Base of a gripper that lifts 3 m steel bars of up to 60 kg. It carries all the gripper's units. Datum: its centre; x across the bar, y along it.

- Robot's plate above: M10 threads at (±50, ±112); 10 mm pins at (0, ±112).
- Air swivel: M8, centre.
- Two jaw rails below, 280 mm long across y = ±150; M6 every 30 mm, outermost at x = ±120.
- Cylinder brackets below: M8 at x = −6 and 36, y = 20 and 80, and again turned half round.
- Two press cylinders below: M5, 38 mm squares about (0, ±205); 750 N upward each.
- Valves above: M5 at (±56, 138). Sensor: M12 × 1 at (0, 254).
- Front cover: two M6 in the edge at y = −268, x = ±12.
- The jaws clamp with 2.5 kN, 262 mm below the robot's plate.
- Low weight matters. Twelve a year.

It hangs on the lifting axis, so weight counts: 20 mm aluminium plate, laser-cut, then drilled, tapped and reamed in a jig. The slot for the second pin is milled, as it leaves the pin only 0.03 mm of play.

A body 220 mm wide carries most fittings, but the rails' outer screws lie at ±120 mm. Rather than widen the whole plate, I add 40 mm wide ears at the rails only. Beyond y = ±180 the plate tapers to 90 mm, as only the press cylinders, the sensor and the front cover sit there.

The clamp bends the plate most: 2.5 kN × 252 mm = 630 N m. Along x = 0 about 480 mm is left between the holes, or 32,000 mm³, which gives 20 MPa. The thickness serves the threads, including those in the front edge.

One pin has a reamed hole and the other a slot along y. The slot fixes the angle, and small errors in the pins' distance do no harm.

The part in CadQuery (millimetres):

```python
"""Head plate, drawn upward from the centre of its underside. The robot's plate lies on top; ears carry the ends of the jaws' rails."""

import math
import cadquery as cq

CLEAR = {4: 4.5, 5: 5.5, 6: 6.6, 8: 9, 10: 11, 12: 13.5, 16: 17.5, 20: 22}  # ISO 273, medium
PITCH = {4: 0.7, 5: 0.8, 6: 1, 8: 1.25, 10: 1.5, 12: 1.75, 16: 2, 20: 2.5, 24: 3}
CORE = {4: 3.3, 5: 4.2, 6: 5, 8: 6.8, 10: 8.5, 12: 10.2, 16: 14, 24: 21}  # tap drills
TOOL_DOWEL = (10, 20)
SLOT_PLAY = 0.03
SLOT_TRAVEL = 2
ROLLER_RAIL_25 = dict(w=23, h=23.6, screw=6, head=11, sunk=9, pitch=30)
HEAD_SCREWS = (100, 224)  # between cylinders and fingers, where a driver reaches them from below
SWIVEL_STUD = (8, 12)
HEAD_PLATE, HEAD_PLATE_T, HEAD_SHOULDER, HEAD_TIP, HEAD_EAR = (220, 536), 20, 180, 90, 40
JAW_Y = 150
JAW_RAIL_L = 280
JAW_CYLINDER_Y = 50
JAW_BRACKET_SCREWS = (42, 60)
JAW_BRACKET_MID = 15
PUSH_CYLINDER = dict(side=54, long=85, rod=16, stroke=40, screws=38)  # ISO 21287, bore 40
PUSHER_Y = 205
HOOD_PLATE_SCREWS = 24
VALVES_SCREWS = (112, 138)
HEAD_SWITCH_Y = 254


def grid(dx, dy, about=(0, 0)):
    return [(about[0] + i * dx / 2, about[1] + j * dy / 2) for i in (-1, 1) for j in (-1, 1)]


def pair(gap):
    return (-gap / 2, gap / 2)


def row(length, pitch):
    """As many places as fit into a length, about its middle."""
    count = round(length / pitch)
    return [(k - (count - 1) / 2) * pitch for k in range(count)]


def dowel_slot(body, at, centred_at, d):
    """A slot that holds a dowel sideways only."""
    angle = math.degrees(math.atan2(at[1] - centred_at[1], at[0] - centred_at[0]))
    return body.pushPoints([at]).slot2D(SLOT_TRAVEL + d + SLOT_PLAY, d + SLOT_PLAY, angle).cutThruAll()


def tapped(body, points, d, deep):
    """Blind threads, drilled three pitches deeper."""
    return body.pushPoints(points).hole(d, deep).pushPoints(points).hole(CORE[d], deep + 3 * PITCH[d])


def mirrored(half):
    return [*half, *[(-x, y) for x, y in reversed(half)]]


JAW_RAIL_SCREWS = [(x, y) for x in row(JAW_RAIL_L, ROLLER_RAIL_25["pitch"]) for y in pair(2 * JAW_Y)]
VALVE_SCREWS = [(x, VALVES_SCREWS[1]) for x in pair(VALVES_SCREWS[0])]
HEAD_DOWELS = [(0, y) for y in pair(HEAD_SCREWS[1])]
BRACKET_FOOT_SCREWS = grid(*JAW_BRACKET_SCREWS, (JAW_BRACKET_MID, JAW_CYLINDER_Y))


def cylinder_screws(cylinder, about=(0, 0)):
    return grid(cylinder["screws"], cylinder["screws"], about)


w, length = HEAD_PLATE
front = cq.Workplane("XZ", origin=(0, -length / 2, HEAD_PLATE_T / 2))
ears = (
    cq.Workplane("XY")
    .pushPoints([(0, y) for y in pair(2 * JAW_Y)])
    .rect(JAW_RAIL_L, HEAD_EAR)
    .extrude(HEAD_PLATE_T)
    .edges("|Z")
    .fillet(5)
)
plate = (
    cq.Workplane("XY")
    .polyline(mirrored([(HEAD_TIP / 2, -length / 2), (w / 2, -HEAD_SHOULDER), (w / 2, HEAD_SHOULDER), (HEAD_TIP / 2, length / 2)]))
    .close()
    .extrude(HEAD_PLATE_T)
    .union(ears)
)
plate = (
    plate.copyWorkplane(cq.Workplane("XY", origin=(0, 0, HEAD_PLATE_T)))
    .pushPoints(grid(*HEAD_SCREWS)).hole(CLEAR[10])
    .pushPoints([HEAD_DOWELS[0]]).hole(TOOL_DOWEL[0])
    .pushPoints([(0, 0)]).hole(SWIVEL_STUD[0])
    .pushPoints(JAW_RAIL_SCREWS).hole(6)
    .pushPoints([(side * x, side * y) for side in (-1, 1) for x, y in BRACKET_FOOT_SCREWS]).hole(8)
    .pushPoints(VALVE_SCREWS + [p for y in pair(2 * PUSHER_Y) for p in cylinder_screws(PUSH_CYLINDER, (0, y))]).hole(5)
    .pushPoints([(0, HEAD_SWITCH_Y)]).hole(12)
)
plate = dowel_slot(plate, HEAD_DOWELS[1], HEAD_DOWELS[0], TOOL_DOWEL[0])
plate = tapped(plate.copyWorkplane(front), [(x, 0) for x in pair(HOOD_PLATE_SCREWS)], 6, 17)

result = plate
```
